Growers will remove this cap with wet gloves to clear a blocked spray tip. It holds the tip on the barrel of a spray head and aims its flat fan. Heights are from the barrel's lower end.

- Barrel: 20 mm across, 18.2 mm over its last 1 mm.
- Two opposed lugs, 6 mm wide and 3.5 mm high, reach 12 mm from the axis. Their tops are 9.5 mm up.
- Tip: 15 mm flange, 2.4 mm thick, then a 12 mm body with flats 8 mm apart that begin 4.5 mm below the flange's top. It is 12.4 mm long.
- An 18.7 mm gasket between barrel and flange, 2 mm thick when free, works at 1.6 mm.
- When locked, the flats lie 30° clockwise from the lugs' line, seen from above.
- The valve's cap leaves 23.5 mm free above the datum.
- 4.8 bar pushes down with up to 125 N. Pesticide; 1,200 a year; no tools.

A screw thread would leave the fan pointing anywhere, so the cap is a quarter-turn bayonet. At 1,200 a year a mould with slides for the side windows is justified, and polypropylene stands up to farm chemicals.

The lugs enter by two ways in the bore and run into the windows as the cap turns 90°. The window's roof slopes by 0.8 mm, which squeezes the gasket. A 0.2 mm ridge then holds each lug against the window's end, so the stopping angle is fixed. At the bottom an 8.25 mm slot holds the tip's flats at the right angle to the lugs.

The bore steps down to 18.4 mm, a little under the gasket's 18.7 mm. The gasket sticks there and keeps the tip in the cap when it comes off. Two wings, 42 mm across, give gloved fingers leverage. The cap reaches 14 mm above the datum and 11 mm below, so the tip projects 3 mm and the fan leaves freely.

CAD program (CadQuery, mm):

```python
"""Nozzle cap. Its z runs from the cap's top, 14 mm above the barrel's lower end.

BARREL_END, NOZZLE_CAP_Z and TIP_Z count from a plane on the spray head, 85 mm above the barrel's lower end.
"""

import math

import cadquery as cq

LEAD_IN = 0.5
BARREL_D = 20
BARREL_END = -85
BARREL_NOSE = (18.2, 2)
NOZZLE_CAP_Z, NOZZLE_CAP_H, NOZZLE_GASKET, WING, CAP_BAND = -71, 25, 1.6, (21, 17, 22, 3.2), (14.2, 10)
LUG, LUG_DOWN, LUG_PLAY, LUG_IN_CAP, CAP_TURN, CAP_BEARING = (12, 6, 3.5), 4.5, 0.3, -30, 90, 60  # reach, width, height
WINDOW_W, WINDOW_RAMP, DETENT = 17, 0.8, (-1.6, 0.2)  # the ramp squeezes the gasket; place and height of the ridge behind which a lug rests
TIP_Z = BARREL_END - NOZZLE_GASKET
TIP_FLANGE = (15, 2.4)
TIP_D = 12
TIP_FLATS = (8, 4.5)


def half_section(points):
    return cq.Workplane("XZ").polyline(points).close()


DRAFT = 0.6


def flatted_disc(radius, width, turn, z=0):
    """A disc with two parallel flats, turned about z."""
    x, y = math.sqrt(radius**2 - (width / 2) ** 2), width / 2
    return (
        cq.Workplane("XY", origin=(0, 0, z))
        .transformed(rotate=(0, 0, turn))
        .moveTo(-x, -y)
        .lineTo(x, -y)
        .threePointArc((radius, 0), (x, y))
        .lineTo(-x, y)
        .threePointArc((-radius, 0), (-x, -y))
        .close()
    )


def lug_plan(play=0):
    return flatted_disc(LUG[0] + play, LUG[1] + 2 * play, LUG_IN_CAP + CAP_TURN)


TIP_SEAT = TIP_Z - NOZZLE_CAP_Z
TIP_SLOT = TIP_SEAT - TIP_FLATS[1] - 0.3
NOZZLE_CAP_INSIDE = [(BARREL_D / 2 + 0.8, 0), (BARREL_D / 2 + 0.3, -LEAD_IN), (BARREL_D / 2 + 0.15, TIP_SEAT + 2.5), (BARREL_NOSE[0] / 2 + 0.15, TIP_SEAT + 1.5), (BARREL_NOSE[0] / 2 + 0.1, TIP_SEAT),
                     (TIP_FLANGE[0] / 2 + 0.15, TIP_SEAT), (TIP_FLANGE[0] / 2 + 0.1, TIP_SEAT - TIP_FLANGE[1]), (TIP_D / 2 + 0.25, TIP_SEAT - TIP_FLANGE[1]), (TIP_D / 2 + 0.2, TIP_SLOT)]
WINDOW_FLOOR = -LUG_DOWN - LUG[2] - 0.5


def nozzle_cap_core():
    """The bore, the two ways by which the lugs enter, and the slot for the tip's flats."""
    bore = half_section([(0, 0), *NOZZLE_CAP_INSIDE, (0, TIP_SLOT)]).revolve()
    lug_ways = lug_plan(LUG_PLAY + 0.1).extrude(WINDOW_FLOOR, taper=DRAFT)
    tip_slot = flatted_disc(TIP_D / 2 + 0.2, TIP_FLATS[0] + 0.25, -CAP_BEARING, TIP_SLOT).extrude(-NOZZLE_CAP_H - TIP_SLOT, taper=DRAFT)
    return bore.union(lug_ways).union(tip_slot)


def cap_window(reach):
    """A lug runs up the window's roof and over the ridge, and stops at its end."""
    (ridge, high), half = DETENT, WINDOW_W / 2
    return (
        cq.Workplane("YZ")
        .polyline([(-half, WINDOW_FLOOR), (half, WINDOW_FLOOR), (half, WINDOW_RAMP - LUG_DOWN), (ridge, -LUG_DOWN - high), (ridge - 0.6, -LUG_DOWN), (-half, -LUG_DOWN)])
        .close()
        .extrude(reach)
    )


(top, bottom, height, thick), (band, deep) = WING, CAP_BAND
body = half_section([(0, 0), (band, 0), (band - 0.2, -deep), (band - 1.2, -deep - 0.6), (12.5, TIP_SEAT - 1), (9, -NOZZLE_CAP_H), (0, -NOZZLE_CAP_H)]).revolve()
wings = (
    cq.Workplane("XY")
    .slot2D(2 * top, thick, 90)
    .workplane(offset=-height)
    .slot2D(2 * bottom, thick - 0.8, 90)
    .loft()
)
window = cap_window(top)
cap = (
    body.union(wings)
    .cut(nozzle_cap_core())
    .cut(window)
    .cut(window.rotate((0, 0, 0), (0, 0, 1), 180))
)

result = cap
```
